When a glider fails at sea it sheds a weight and floats up. The weight must lighten it by at least 0.75 kg in sea water, and must slide out freely after months in a flooded stainless tube of 31 mm bore. Measured from the weight's front end, the tube's mouth lies 150 mm aft, and the rear end may stand out of it by up to 40 mm, into the flow. A spring 28 mm across pushes on the front end with 56 N. A release anchor holds it there: it has an M8 thread 12 mm long, followed by a 6.4 mm stem that ends 50 mm inside. Each glider has one, so 60 a year.

Freedom from rust matters most, since a weight stuck in its tube is worthless. Plain steel would swell with rust in a gap of half a millimetre. Lead is denser but soft, a poor thread for the anchor, and should not be left on the sea bed. I choose 316 bar, the same metal as the tube.

The diameter is 30 mm, which leaves 0.5 mm all round. At 180 mm long it has about 122 cm³, and 122 x (8.0 - 1.03) = 850 g is what the glider loses in water. The rear 30 mm stand out of the tube, so that end is a full hemisphere that offers the flow and stray lines no edge.

The front face stays flat for the spring. A 6.8 mm hole, 52 mm deep, takes the anchor's stem, and its first 14 mm are tapped M8. Both ends are plain lathe work.

The part in FreeCAD (millimetres):

```python
"""Drop weight."""

import math

import FreeCAD as App
import Part
from FreeCAD import Vector

DRILL_POINT = 118

WEIGHT_D = 30
WEIGHT_LENGTH = 180
CHAMFER = 1
BORE_D, BORE_DEPTH = 6.8, 52
THREAD_D, THREAD_DEPTH = 8, 14

# Round-nosed body, chamfered at the flat end
r = WEIGHT_D / 2
nose_z = WEIGHT_LENGTH - r
chamfer = Part.makeCone(r - CHAMFER, r, CHAMFER)
barrel = Part.makeCylinder(r, nose_z - CHAMFER, Vector(0, 0, CHAMFER))
nose = Part.makeSphere(r, Vector(0, 0, nose_z), Vector(0, 0, 1), 0, 90, 360)
body = barrel.multiFuse([chamfer, nose]).removeSplitter()

# Blind bore with its drill point, and the tapped hole at its mouth
core = BORE_D / 2
point = core / math.tan(math.radians(DRILL_POINT / 2))
bore = Part.makeCylinder(core, BORE_DEPTH)
bore_point = Part.makeCone(core, 0, point, Vector(0, 0, BORE_DEPTH))
tapped = Part.makeCylinder(THREAD_D / 2, THREAD_DEPTH)
hole = bore.multiFuse([bore_point, tapped]).removeSplitter()

result = body.cut(hole).removeSplitter()
Part.show(result)
```
